- Closes the top of a racing quadcopter's body and carries its video transmitter and whip aerial.
- Fits between two upright walls, inner faces 36 mm apart, each 1.5 mm thick. Each has one slot, 1.6 mm wide, for a tab 24 mm long. Datum: the middle of these slots.
- The transmitter hangs below by its threaded socket, 6.35 mm in diameter, 35.5 mm behind the datum. A washer of 11 mm and a nut clamp it from above.
- The aerial's elbow stands 29 mm above the plate and may be knocked sideways with 5 N, from any side.
- The plate must not conduct: a receiver's aerials are near.
- It goes in as the walls are closed round it. 3,000 a year.

The knock on the aerial is the real load: 5 N at 29 mm is about 146 N mm. Pushed fore or aft, it tries to tip the plate in its slots, and two 24 mm tabs hold it with about 3 N at each end of each.

I rout the plate from 1.5 mm phenolic laminate, which is an insulator. At the socket hole the tail is about 20 mm wide, less 6.5 mm for the hole, so bending there is roughly 30 MPa, well within the laminate.

The tabs stand out 1.5 mm, flush with the walls' outer faces, with 0.3 mm chamfers to lead them in. Small round reliefs at their roots give the cutter room, so the edge seats fully against the wall. Behind the walls' slots the plate tapers to a narrow tail round the socket. It also has two 23 x 5.5 mm slots and three more holes.

The model, in build123d:

```python
"""Top plate. The origin is on its underside, 2 mm behind the middle of the walls' slots; +y points to the rear."""

from build123d import *

PLATE_T = 1.5
BAY = 36  # between the side plates
TAB_L = 14
RELIEF_R = 0.9  # at the root of a tab, for the cutter's radius
TOP_TAB_Y, TOP_TAB_L = -2, 24  # long, for a push on the antenna
TOP_EDGE = [(BAY / 2, -22, 1), (BAY / 2, 18, 5), (11.5, 31, 20), (5, 42, 7)]
TOP_SLOT_X, TOP_SLOT_Y, TOP_SLOT = 8.3, -1, (23, 5.5)
SMA_Y = 33.5
TOP_HOLES = [(-17, 2.5), (17.5, 9), (26, 2), (SMA_Y, 6.5)]  # y, diameter; the last takes an SMA socket, 1/4-36


def outline(corners):
    """A sketch through corners (x, y, radius), given anticlockwise."""
    with BuildSketch() as sketch:
        Polygon(*[c[:2] for c in corners], align=None)
        for x, y, radius in corners:
            if radius:
                fillet(sketch.vertices().sort_by_distance((x, y, 0))[0], radius)
    return sketch.sketch


def both_sides(corners):
    return [*corners, *[(-x, y, r) for x, y, r in reversed(corners)]]


def tab(length=TAB_L):
    """A tab that stands out along +x from an edge on x = 0."""
    with BuildSketch() as sketch:
        Rectangle(2 * PLATE_T, length)
        chamfer(sketch.vertices().group_by(Axis.X)[-1], 0.3)
    return sketch.sketch


def reliefs(length=TAB_L):
    with BuildSketch() as sketch:
        with GridLocations(0, length + 2 * RELIEF_R, 1, 2):
            Circle(RELIEF_R)
    return sketch.sketch


def tabbed(corners, tabs_y, length=TAB_L):
    """The outline of a plate that stands between the side plates."""
    edge, lug, relief = outline(both_sides(corners)), tab(length), reliefs(length)
    with BuildSketch() as sketch:
        add(edge)
        with Locations(*[Location((side * BAY / 2, y), 90 - side * 90) for side in (1, -1) for y in tabs_y]):
            add(lug)
            add(relief, mode=Mode.SUBTRACT)
    return sketch.sketch


edge = tabbed(TOP_EDGE, [TOP_TAB_Y], TOP_TAB_L)
with BuildPart() as plate:
    with BuildSketch():
        add(edge)
        with Locations((TOP_SLOT_X, TOP_SLOT_Y), (-TOP_SLOT_X, TOP_SLOT_Y)):
            SlotOverall(*TOP_SLOT, rotation=90, mode=Mode.SUBTRACT)
        for y, diameter in TOP_HOLES:
            with Locations((0, y)):
                Circle(diameter / 2, mode=Mode.SUBTRACT)
    extrude(amount=PLATE_T)

result = plate.part
```
